The plate that carries a robot's hose inlets is screwed over an opening in the hull's rear wall, and the joint has to keep spray and dust out to IP65. It holds no water pressure. From the common centre, the plate is 330 x 160 and the opening 286 x 114, both with 12 mm corners. Six M6 screws stand at 153 left and right and on the middle line, 69 above and below. Round each is a steel ring 11 across and 2 thick that sets the distance between plate and wall. The wall is painted folded sheet and not quite flat. Heat from fires and frost both occur. One is needed per robot, 60 a year.

A wall of folded sheet asks for a soft seal that follows it, so I use closed-cell EPDM foam. It takes up hardly any water, and EPDM stands weather and heat better than most rubbers. A solid rubber sheet would need far more force from the six screws.

The rings hold the gap at 2, so 3 mm foam is squeezed by a third.

The outline follows the plate's edge and the window follows the opening, which leaves bands 22 and 23 wide. The holes are 10.7, slightly under the rings, so these stay in place during assembly. The narrowest foam is 5.65, between the holes and the outer edge. The frame is cut from sheet in one piece, without a joint that could leak.

CAD program (build123d, mm):

```python
"""Inlet gasket."""

from build123d import *

NOSE_Y = -608
STERN_Y = 640
FOAM_T = 3
GASKET_HOLE_D = 10.7
INLET_PLATE = (330, 160)
MANIFOLD = (284, 112, 60)
INLET_SCREWS = [(x, y) for x in (-153, 0, 153) for y in (-69, 69)]


def through(d, *spots):
    with Locations(*spots):
        Hole(d / 2, STERN_Y - NOSE_Y)


with BuildPart() as p:
    with BuildSketch():
        RectangleRounded(*INLET_PLATE, 12)
        RectangleRounded(MANIFOLD[0] + 2, MANIFOLD[1] + 2, 12, mode=Mode.SUBTRACT)
    extrude(amount=FOAM_T)
    through(GASKET_HOLE_D, *INLET_SCREWS)

result = p.part
```
